A pinion drive sits on a sliding plate so that its backlash against the rack can be set. Please design the fixed abutment that an M8 x 40 adjusting bolt works in. We need 180 a year.

Datum: midway between two M8 threads, 44 apart and 17 deep, in the flat face it sits on. The sliding plate rests on the same face. It is 20 thick, and its edge runs parallel to the line of the threads, 17.5 away. It moves up to 3 either way, square to that edge.

At peak torque the teeth push the plate toward the abutment with 1.7 kN, and the setting must not creep. The bolt is turned, and locked with a nut, from the side away from the plate. Expect some oil mist and constant vibration.

A plain block of S235, 70 x 25 x 20, is milled from plate and blackened against the oil mist. Its near face stands 5 from the sliding plate's edge, which leaves room for the 3 of movement.

The bolt's thread runs through the full 25 of width at a height of 10. That is the middle of the 20 thick plate, so the bolt pushes without tipping it. The outer face is flat for the lock nut.

Two M8 screws hold the block through counterbores 9 deep, which put their heads 1 below the top. To hold 1.7 kN by friction at 0.15 they must clamp with 11.3 kN together, under 6 kN each, which is easy for M8. The bolt's thread passes between them: their holes are 44 apart, so the three never meet.

CAD program (CadQuery, mm):

```python
"""Jack block."""

import cadquery as cq

CLEAR = {3: 3.4, 4: 4.5, 5: 5.5, 6: 6.6, 8: 9, 10: 11, 12: 13.5}
COUNTERBORE = {4: 8, 5: 10, 6: 11, 8: 15, 10: 18}
JACK = (70, 25, 20)
JACK_SCREWS = (-22, 22)

length, width, height = JACK

result = (
    cq.Workplane("XY")
    .box(length, width, height, centered=(True, True, False))
    .edges("|Z")
    .fillet(2)
    .faces(">Z")
    .workplane(origin=(0, 0, height))
    .pushPoints([(x, 0) for x in JACK_SCREWS])
    .cboreHole(CLEAR[8], COUNTERBORE[8], 9)
    .faces(">Y")
    .workplane(origin=(0, width / 2, height / 2))
    .hole(8)
)
```
